A 17 kg camera arm on a field vehicle tilts about a horizontal shaft, and this part fixes the arm's gear motor to the end of an aluminium beam. From the shaft's axis, x points away from the beam and z up. The beam is 80 mm square with a 3 mm wall; it ends at x = -67 and spans z = -126 to -46. The gearbox face, 114 mm square, lies in the plane of the beam's front face and has M8 threads at ±45 mm both ways; its 45 mm output sleeve turns at the centre. A 16 mm pin on the arm's shaft, 40 mm from the axis and ending 2 mm in front of the beam's face, stands straight up at 0 degrees and swings toward +x to 60 degrees. The motor can give 180 N m, and an overrun must be stopped mechanically. Five a year, outdoors.

Beam face and gearbox face share one plane, so a flat plate across both does the job. I cut it by laser from 10 mm 6061-T6, which welds to the aluminium beam.

It overlaps the beam by 163 mm. Its lower edge stays 8 mm inside the beam's, which leaves a ledge for the fillet weld. Its outer edge, beside the gearbox, is 130 mm tall. Four 9 mm holes take the M8 screws. At 180 N m each carries about 180/(4 x 0.064) = 0.7 kN. A 48 mm hole clears the turning sleeve.

The end stop is a curved slot in the same plate, 18 mm wide on a 40 mm radius. It lets the pin run at least 2 degrees past each end of the working range, so normal moves never touch it. At full motor torque the pin presses with 180/0.04 = 4.5 kN, or 35 MPa over the 8 mm that it reaches into the slot. Between slot and centre hole 7 mm of metal remain.

CAD program (build123d, mm):

```python
"""Tilt plate, drawn flat: y is up on the vehicle, and z points back at the beam.

Its origin is on the tilt axis, midway through its thickness; the ends of its curved slot stop the camera arm.
"""

from build123d import *

BEAM = (80, 80, 3)
TILT_Z = 46
TILT_STEEPEST = 60
TILT_STOP_R = 40
TILT_STOP_D = 16
TILT_OVERRUN = 2
TILT_PLATE_T = 10
TILT_BOLT = 45
CLEAR = {3: 3.4, 4: 4.5, 5: 5.5, 6: 6.6, 8: 9, 10: 11, 12: 13.5}


def pierce(points, d, t=30):
    """Holes through a plate or a floor that lies at z = 0."""
    with Locations(*[tuple(p) for p in points]):
        Cylinder(d / 2, t, mode=Mode.SUBTRACT)


def plate(corners, t, r=3):
    """A flat plate with rounded corners, lying evenly about z = 0."""
    with BuildPart() as piece:
        with BuildSketch() as outline:
            Polygon(*corners, align=None)
            if r:
                fillet(outline.vertices(), r)
        extrude(amount=t / 2, both=True)
    return piece.part


TILT_BOLTS = [(x, z) for x in (-TILT_BOLT, TILT_BOLT) for z in (-TILT_BOLT, TILT_BOLT)]
WORM_SLEEVE_D = 45

low = -BEAM[1] - TILT_Z + 8
with BuildPart() as piece:
    add(plate([(-230, low), (-40, low), (65, -65), (65, 65), (-100, 65), (-230, -TILT_Z - 8)], TILT_PLATE_T, 10))
    pierce([(0, 0)], WORM_SLEEVE_D + 3)
    pierce(TILT_BOLTS, CLEAR[8])
    with BuildSketch():
        with BuildLine():
            swing = CenterArc((0, 0), TILT_STOP_R, 90 - TILT_STEEPEST - TILT_OVERRUN, TILT_STEEPEST + 2 * TILT_OVERRUN)
        SlotArc(swing, TILT_STOP_D + 2)
    extrude(amount=TILT_PLATE_T, both=True, mode=Mode.SUBTRACT)

result = piece.part
```
